- Stationary core of a drone's outrunner motor: it carries stator and shaft bearings. Datum: mounting face, on the rotor axis.
- Below: a 3 mm deck with a 30.05 mm centre hole and four M4 clearance holes on a 42 mm circle. Eight 6 mm air holes share that circle, 30° either side of each screw. A 10 mm hole for the phase leads lies 32 mm out, midway between two screws.
- Two bearings, 12 x 24 x 6 mm, at heights 0 to 6 and 21 to 27 mm.
- Stator: bore 32.04 mm, from height 9 to 24 mm; its coils hang 3.5 mm lower. Twelve 7.5 mm holes run up through its core on a 44 mm circle, one in line with each air hole and screw of the deck.
- The spinning bell is 90 mm across. Its rim starts at 3.5 mm and its floor at 28 mm.
- Loads: 137 N upward through the lower bearing, 5 N m on the stator.
- Cooling air carries dust and spray. 2,000 a year.

Everything here must share one axis, so I turn it from 6061 bar and cut both bearing seats and the stator's seat in one chucking.

A 32 mm boss rises to 27 mm, leaving a 4 mm wall round the bearings. Between them the bore narrows to 21.5 mm. The lower bearing pushes up against that shoulder, so thrust goes into solid metal and not into the press fit. The stator is bonded round the boss and sits on a 50 mm hub, 9 mm high. 5 N m on that 32 x 15 mm joint is only 0.2 MPa of shear.

The hub also gives the four M4 screws thread from below, and the eight air holes run up through it into the stator. A 1.5 mm flange, 90 mm across, closes the underside and leaves a 2 mm gap below the bell for the air to escape. A 30 mm pilot centres the base in the deck. The holes are drilled and tapped in a jig.

The model, in build123d:

```python
"""Motor base."""

import math
from functools import cache
from build123d import *

LEAD_IN = 0.5
PHASE_HOLE_D = 10
PHASE_HOLE_Y = 32
AIR_HOLE_D = 6
MOTOR_D = 90
BASE_T, BASE_PILOT_D, BASE_PILOT_H, BASE_HUB_D, BASE_BOSS_D, BASE_TOP, BASE_PCD = 1.5, 30, 2, 50, 32, 27, 42
BEARING_D = 24
BEARING_W = 6
BEARING_LAND_D = 21.5
BEARING_PRESS = 0.012
STATOR_Z = 9
UP = (Align.CENTER, Align.CENTER, Align.MIN)
CUT = Mode.SUBTRACT


def rod(d, z0, z1, mode=Mode.ADD):
    with Locations((0, 0, z0)):
        Cylinder(d / 2, z1 - z0, align=UP, mode=mode)


def rims(builder, *circles):
    """The round edges about z, each given as (diameter, height)."""
    return [e for e in builder.edges().filter_by(GeomType.CIRCLE) for d, z in circles
            if abs(e.radius - d / 2) < 1e-3 and (e.arc_center - Vector(0, 0, z)).length < 1e-3]


def polar(r, angle):
    return r * math.cos(math.radians(angle)), r * math.sin(math.radians(angle))


def ring_of(pcd, count=4, start=45):
    return [polar(pcd / 2, start + 360 * k / count) for k in range(count)]


AIR_HOLES = [at for k, at in enumerate(ring_of(BASE_PCD, 12, 15)) if k % 3 != 1]  # in pairs between the motor screws


@cache
def make_motor_base():
    upper_seat, seat_d = BASE_TOP - BEARING_W, BEARING_D - BEARING_PRESS
    with BuildPart() as base:
        rod(MOTOR_D, 0, BASE_T)
        rod(BASE_PILOT_D, -BASE_PILOT_H, 0)
        rod(BASE_HUB_D, 0, STATOR_Z)
        rod(BASE_BOSS_D, 0, BASE_TOP)
        rod(BEARING_LAND_D, -BASE_PILOT_H, BASE_TOP, CUT)
        rod(seat_d, -BASE_PILOT_H, BEARING_W, CUT)  # seats for two 6901 bearings
        rod(seat_d, upper_seat, BASE_TOP, CUT)
        chamfer(rims(base, (BASE_PILOT_D, -BASE_PILOT_H), (seat_d, -BASE_PILOT_H), (BASE_BOSS_D, BASE_TOP), (seat_d, BASE_TOP), (MOTOR_D, 0)), LEAD_IN)
        with Locations(*ring_of(BASE_PCD)):
            rod(4, 0, STATOR_Z, CUT)
        with Locations(*AIR_HOLES):
            rod(AIR_HOLE_D, 0, STATOR_Z, CUT)
        with Locations((0, PHASE_HOLE_Y)):
            rod(PHASE_HOLE_D, 0, BASE_T, CUT)
    return base.part


result = make_motor_base()
```
